- Turns a 4 x 2 mm disc magnet with a servo's output gear, so that a chip below can read the angle.
- Datum: the magnet's lower face; heights upward. Nothing may hang lower than -0.6.
- It passes through a fixed aluminium post with a 3.2 mm bore, from 4.0 to 10.5. Above the post there is room 5 mm across up to 11.3, then 3.4 across up to 13.45.
- From 13.45 to 15.35 the gear has a D-shaped socket: 2.92 mm across, its flat 0.81 from the axis.
- No play in rotation, and one angular position only, since neutral is stored electronically.
- The gear is lifted off for service with a finger's force. The holder must then stay in the post, and the magnet in the holder.
- Load: friction only. Up to 75 C. 1,500 a year.

Nothing here carries load, but the field must stay undisturbed and the stem must rub lightly on aluminium. Acetal rod suits both, turned and then milled.

The 6 mm head has a pocket of 3.91 mm, a light press for the magnet. Its rim is staked hot over the edge, 0.3 mm thick, so the magnet can't drop on to the chip. The 3 mm stem runs in the post with 0.1 mm a side. A groove of 1.9 mm just above the post takes a standard E-clip, which keeps the holder in place when the gear comes off.

The tang is D-shaped, so it enters one way only. It is 0.04 mm over the socket on every face, which would jam if it were solid. A 1 mm slit splits it into two prongs, each 0.68 thick, that spring in and take up all play. Flats at the sides, 2.7 apart, keep it from touching where it can't give.

The model, in CadQuery:

```python
"""Magnet holder. As set: its rim is staked hot over the magnet."""

import math

import cadquery as cq

SMALL_LEAD_IN = 0.2
POST_TOP = 30
BOARD_Z, BOARD_T = 2.4, 0.8
PILLAR_L = 13
BOARD_TOP = BOARD_Z + BOARD_T
SENSOR_BOARD_Z = BOARD_TOP + PILLAR_L
SENSOR_SEAT_Z = SENSOR_BOARD_Z + BOARD_T
MAGNET_D, MAGNET_H, MAGNET_PRESS, HOLDER_HEAD_D, HOLDER_HEAD_H, HOLDER_STEM_D, HOLDER_Z = 4, 2, 0.09, 6, 3.7, 3, SENSOR_SEAT_Z + 2.5
STAKE_D, STAKE_BORE, STAKE_T = 4.9, 3.3, 0.3
CLIP_GROOVE_D = 1.9
CLIP_T = 0.5
CLIP_Z = POST_TOP + 0.1
CLIP_GROOVE_W, CLIP_LAND = CLIP_T + 0.05, 1
TANG_FLAT = 0.85
TANG_R = 0.85  # equal to TANG_FLAT, so the rounded corners meet the stem on the X axis
TANG_W = 2.7
TANG_H = 2.8
TANG_SLIT = 1
TANG_SLIT_Y = (TANG_FLAT - HOLDER_STEM_D / 2) / 2
TANG_Z = CLIP_Z + CLIP_GROOVE_W + CLIP_LAND


def level(z):
    return cq.Workplane("XY", origin=(0, 0, z))


def tang_plan(plane):
    """The stem with one flat."""
    r = HOLDER_STEM_D / 2
    corner_x = r - TANG_R
    mid = TANG_R * math.sqrt(0.5)
    return (
        plane.moveTo(-corner_x, TANG_FLAT)
        .lineTo(corner_x, TANG_FLAT)
        .threePointArc((corner_x + mid, mid), (r, 0))
        .threePointArc((0, -r), (-r, 0))
        .threePointArc((-corner_x - mid, mid), (-corner_x, TANG_FLAT))
        .close()
    )


stem_top = TANG_Z - HOLDER_Z
tang = tang_plan(level(stem_top)).extrude(TANG_H).faces(">Z").edges().chamfer(SMALL_LEAD_IN)
# The slit, and a flat on each side, so that the prongs bear only where they can give
slit = level(stem_top).center(0, TANG_SLIT_Y).rect(HOLDER_HEAD_D, TANG_SLIT).extrude(TANG_H)
flats = (
    level(stem_top)
    .rarray(TANG_W + TANG_SLIT, 1, 2, 1)
    .rect(TANG_SLIT, HOLDER_HEAD_D)
    .extrude(TANG_H)
)
tang = tang.cut(slit).cut(flats)

clip_groove = (
    level(CLIP_Z - HOLDER_Z)
    .circle(HOLDER_HEAD_D / 2)
    .circle(CLIP_GROOVE_D / 2)
    .extrude(CLIP_GROOVE_W)
)
magnet_bore = level(0).circle((MAGNET_D - MAGNET_PRESS) / 2).extrude(MAGNET_H)
rim = level(0).circle(STAKE_D / 2).circle(STAKE_BORE / 2).extrude(-STAKE_T)

result = (
    level(0)
    .circle(HOLDER_HEAD_D / 2)
    .extrude(HOLDER_HEAD_H)
    .union(level(0).circle(HOLDER_STEM_D / 2).extrude(stem_top))
    .union(tang)
    .cut(clip_groove)
    .cut(magnet_bore)
    .union(rim)
)
```
